Three wheels side by side on a sprung axle hold a board down while it is painted from below. The board's nose must lift them as it is pushed in by hand.

1. The axle is a 10 mm steel rod that stands still; each wheel turns on it.
2. Wheels sit at a pitch of 37 mm. Between them are loose spacer tubes, 16 mm outside and 10.6 mm long, with 0.2 mm of play at each end.
3. With the axle at rest, the board's top face lies 13 to 25.5 mm below the axle's centre. Every board must be touched, and the thickest must still wedge its way under with little push.
4. One wheel may take the whole 30 N on a cupped board.
5. It must not mark planed softwood. Paint may splash it, and it is washed often.
6. 6,000 a year.

The lowest board face fixes the radius: 25.5 mm just reaches it, so the wheel is 51 mm across. A bigger one would meet the thickest board at a flatter angle and need more push. At 51 mm the contact is at 31 degrees, since 13 / 25.5 is its sine.

Six thousand a year pays for a small mould, and PP runs on steel without grease and washes clean. The hub is 26 mm long, which fills the pitch beside the spacers, and 16 mm across to match them. Its 10.3 mm bore widens slightly from the middle to both ends, so the cores draw from a parting in the middle plane.

The tread is 20 mm wide, crowned by 0.8 mm and rounded at its edges, so no sharp edge marks the wood. But the mould's parting line runs round the top of the crown, just where the wheel bears on the board. Flash there would score planed softwood, so the drawing must ask for the tread to be trimmed flush. A rim of 2 to 3 mm and a 2.2 mm web keep the walls thin and nearly even. Six ribs, 1.2 mm thick, brace each side of the web.

The model, in OpenSCAD:

```openscad
// Wheel.

$fn = 96;

WHEEL_D = 51;
WHEEL_W = 20;
WHEEL_CROWN = 0.8;
WHEEL_EDGE_R = 1.2;
WHEEL_RIM = 2.8;
WHEEL_WEB = 2.2;
HUB_D = 16;
HUB_L = 26;
WHEEL_BORE = 10.3;
WHEEL_RIBS = 6;
RIB_T = 1.2;
RIB_H = 6;
DRAFT = 1;
ROOT_R = 0.7;
ARC_STEPS = 8;

lean = sin(DRAFT);
r = WHEEL_D / 2;
rim = WHEEL_D / 2 - WHEEL_RIM;
hub = HUB_D / 2;
bore = WHEEL_BORE / 2;
face = WHEEL_W / 2;
end = HUB_L / 2;
web = WHEEL_WEB / 2;

// centre and radius of the crown arc, which leaves (r, 0) along (-lean, 1)
reach = (pow(WHEEL_CROWN, 2) + pow(face, 2)) / (2 * (WHEEL_CROWN - face * lean));
crown_x = r - reach;
crown_y = -reach * lean;
crown_r = reach * norm([1, lean]);

// centre of the edge rounding, and the angle where it meets the crown
edge_y = face - WHEEL_EDGE_R;
edge_x = crown_x + sqrt(pow(crown_r - WHEEL_EDGE_R, 2) - pow(edge_y - crown_y, 2));
edge_end = atan2(edge_y - crown_y, edge_x - crown_x);

function on_arc(x, y, radius, angle) =
    [x + radius * cos(angle), y + radius * sin(angle)];

module half_profile() {
    polygon(concat(
        [
            [bore, 0],
            [bore + end * lean / 2, end],
            [hub - end * lean, end],
            [hub, web],
            [rim - face * lean, web],
            [rim, face]
        ],
        // edge rounding
        [for (i = [0 : ARC_STEPS])
            on_arc(edge_x, edge_y, WHEEL_EDGE_R,
                   90 + (edge_end - 90) * i / ARC_STEPS)],
        // crown
        [for (i = [1 : ARC_STEPS - 1])
            on_arc(crown_x, crown_y, crown_r,
                   edge_end + (atan(lean) - edge_end) * i / ARC_STEPS)],
        [[r, 0]]
    ));
}

module wheel() {
    rotate_extrude()
        // fillets at the roots of hub and rim
        offset(r = -ROOT_R, $fn = 32)
            offset(delta = ROOT_R)
                union() {
                    half_profile();
                    mirror([0, 1]) half_profile();
                }
}

module ribs() {
    length = rim - hub + 2;
    inset = 2 * RIB_H * tan(DRAFT);

    for (i = [0 : WHEEL_RIBS - 1])
        rotate(i * 360 / WHEEL_RIBS)
            translate([(hub + rim) / 2, 0, 0])
                linear_extrude(height = RIB_H,
                               scale = [1 - inset / length, 1 - inset / RIB_T])
                    square([length, RIB_T], center = true);
}

union() {
    wheel();
    ribs();
    mirror([0, 0, 1]) ribs();
}
```
